Holds a guide robot's battery from below and comes off to change it. Datum: underside of the chassis plate, at the centre of its battery hatch; z up.

- Battery: 105 × 165 × 70 mm, 2.5 kg, long side along y; its underside sits at z = 5.4 on an 8 mm foam pad, 100 × 162 mm, which is squeezed by 2.6 mm
- Hatch: 107 × 172.8 mm, in a plate 3.4 mm thick
- Strap over the battery: legs 107 mm apart inside, standing on the plate, 28 mm wide, centred at y = -8
- Plug: fixed to the strap at x = 0, y = -8, pointing down; its tapered end finds the battery's socket from up to 1.9 mm out of line
- Chassis: four M4 threads at x = ±68, y = ±55
- Floor cover: everything must stay above z = -7
- The battery must not slide out of line with its plug while it is raised, or when the robot brakes
- Indoors, near the floor, handled by staff
- One per robot, 1,000 robots a year

The tray carries 25 N of battery and the squeeze of the pad, in very little height. I cut it from 1.9 mm mild steel by laser, bend up two walls and zinc plate it.

The floor lies flat under the hatch, so it takes up only 1.9 of the 7 mm below. It is 100 mm wide, like the pad. Two bars, 156 × 20 mm, reach out past the hatch to the four threads, so the screws stay clear of the battery.

The end walls pass up through the hatch with 1 mm to spare, and their bare steel leaves 1 mm at each end of the battery. They stand 24 mm high overall and overlap the battery by 16.7 mm, enough to hold it under braking. On the way up, bare walls would fall just short: the two gaps add up to 2 mm along y, and the plug finds its socket only within 1.9 mm. So after plating I line the inside of each end wall with polyethylene tape, 19 mm wide and 0.5 mm thick with its adhesive, flush with the wall's top edge. It leaves 0.5 mm at each end of the battery, and brings the 2 mm down to 1.5 mm. The model shows the steel alone. The long sides need no walls: the hatch guides them on the way up, and the strap's legs hold them once the battery is home.

The model, in CadQuery:

```python
"""Battery tray. It is screwed under the chassis, and presses the battery up against the strap. Here z = 0 is the underside of its floor, 1.9 below that of the chassis plate."""

import cadquery as cq

PLATE = 4.76
THICK = 3.04
MEDIUM = 1.9
LIGHT = 1.52
SLIM = 1.21
FOIL = 0.46
BEND_R = {PLATE: 6, THICK: 4, MEDIUM: 2, LIGHT: 2, SLIM: 1, FOIL: 1}
CLEAR = {2.2: 2.5, 2.9: 3.2, 3: 3.4, 4: 4.5, 5: 5.5, 6: 6.6}  # clearance holes
BATTERY = (105, 165, 70)
BATTERY_PLAY = 1
TRAY_H = 24
TRAY_HOLES = (136, 110)
TRAY_EAR = 20
PAD = (BATTERY[0] - 5, BATTERY[1] - 3)


def tray_ears(more):
    """A sketch of the two bars by which the battery's tray is screwed to the chassis."""
    return (
        cq.Sketch()
        .rarray(1, TRAY_HOLES[1], 1, 2)
        .rect(TRAY_HOLES[0] + TRAY_EAR + 2 * more, TRAY_EAR + 2 * more)
        .reset()
        .vertices()
        .fillet(5 + more)
    )


def trough(width, height, radius):
    """A block as long as the pad, with its two lower long edges rounded."""
    return (
        cq.Workplane("XY")
        .box(PAD[0], width, height, centered=(True, True, False))
        .faces("<Z")
        .edges("|X")
        .fillet(radius)
    )


inside = BATTERY[1] + 2 * BATTERY_PLAY
ears = cq.Workplane("XY").placeSketch(tray_ears(0)).extrude(MEDIUM)
tray = (
    trough(inside + 2 * MEDIUM, TRAY_H, BEND_R[MEDIUM] + MEDIUM)
    .cut(trough(inside, TRAY_H, BEND_R[MEDIUM]).translate((0, 0, MEDIUM)))  # a 0.5 mm tape lines the inside of each wall, and isn't drawn
    .union(ears)
    .faces("<Z")
    .workplane(origin=(0, 0, 0))
    .rarray(*TRAY_HOLES, 2, 2)
    .hole(CLEAR[4])
)

result = tray
```
